An outdoor oil tank is drained through a screw-down plug, and this part is the body that the plug works in (500 a year), on a 5 mm wall with a 22 mm hole centred 36 above a floor plate that juts out 5. Outward from the wall's outer face, the plug's flat seal, 25 across and 2.5 thick, must be squeezed to 2 on a face at 12 as its 36 mm hexagon lands at 74; its M30 x 2 thread lies between 28 and 47, and its O-ring, 28 x 2.5 for a 32 bore, at 51. The plug backs off by 6, until an M6 x 8 stop screw at 68 meets its shoulder, and an M48 x 2 cap goes over it and squeezes a second seal, 54 outside, on a face at 46, all against oil at 0.45 bar.

Everything here lies on one axis, so the body is turned from S235 bar, which welds to the tank. Seat, threads and O-ring bore are cut in one chucking and so run true to one another.

The port is 20 and opens onto the seat at 12. The end face at 74 stops the plug's hexagon, so the seal is squeezed by a fifth however hard the plug is tightened.

The inner thread runs only from 31 to 42, with bores of 32 on both sides. The outer bore reaches to 60, so the O-ring still seals at 57 with the plug backed off, and oil leaves only through the plug. The mouth is 33.5, just over the O-ring's free 33, and a short cone then presses the ring into its bore.

Outside, a shoulder at 46 carries the cap's seal, followed by the M48 x 2 thread and a nose of 44 with the stop screw's hole. The body's 56 covers the seal's 54 and clears the floor plate by 8.

CAD program (CadQuery, mm):

```python
"""Drain boss. The body of the drain and sampling valve: port, seat, chamber, thread and O-ring bore inside, the cap's thread outside"""

from math import copysign
import cadquery as cq

DRAIN_M = 30
DRAIN_BOSS_D, DRAIN_BOSS_H, DRAIN_PORT, DRAIN_SEAT_Z, DRAIN_THREAD_ZS, DRAIN_BORE = 56, 74, 20, 12, (31, 42), 32
DRAIN_NOSE_Z, DRAIN_NOSE_DS, STOP_SCREW_M, STOP_SCREW_L, STOP_SCREW_Z = 62, (33.5, 44), 6, 8, 68
DRAIN_CAP_M = 48
DRAIN_CAP_Z = 46
PITCH = {6: 1, 8: 1.25, 10: 1.5, 12: 1.75, 16: 2, 24: 2, 27: 1, 30: 2, 42: 3, 48: 2}  # fine from M24 up


def turned(points):
    """A solid of revolution about z through (radius, z) points."""
    return cq.Workplane("XZ").polyline(points).close().revolve(360, (0, 0, 0), (0, 1, 0))


def relief(size):
    """Diameter and width of the groove that a male thread runs out into."""
    return size - 1.5 * PITCH[size], PITCH[size] + 1


def threaded_end(size, shoulder, tip):
    """The outline of a male thread, from the relief at its shoulder to the chamfer at its tip."""
    (neck, width), r, way = relief(size), size / 2, copysign(1, tip - shoulder)
    return [(neck / 2, shoulder), (neck / 2, shoulder + way * width), (r, shoulder + way * width), (r, tip - way * (r - neck / 2)), (neck / 2, tip)]


def drain_body():
    r, bore, (low, high), (mouth, nose) = DRAIN_BOSS_D / 2, DRAIN_BORE / 2, DRAIN_THREAD_ZS, (size / 2 for size in DRAIN_NOSE_DS)
    outside = [(r, 0), (r, DRAIN_CAP_Z), *threaded_end(DRAIN_CAP_M, DRAIN_CAP_Z, DRAIN_NOSE_Z), (nose, DRAIN_NOSE_Z), (nose, DRAIN_BOSS_H)]
    lead_in = [(mouth, DRAIN_BOSS_H), (mouth, DRAIN_NOSE_Z), (bore, DRAIN_NOSE_Z - 2), (bore, high)]
    seat = [(bore, low), (bore, DRAIN_SEAT_Z), (DRAIN_PORT / 2, DRAIN_SEAT_Z), (DRAIN_PORT / 2, 0)]
    return turned([*outside, *lead_in, (DRAIN_M / 2, high), (DRAIN_M / 2, low), *seat])


stop_screw_hole = (
    cq.Workplane("YZ", origin=(DRAIN_NOSE_DS[1] / 2, 0, STOP_SCREW_Z))
    .circle(STOP_SCREW_M / 2)
    .extrude(-STOP_SCREW_L)
)

result = drain_body().cut(stop_screw_hole)
```
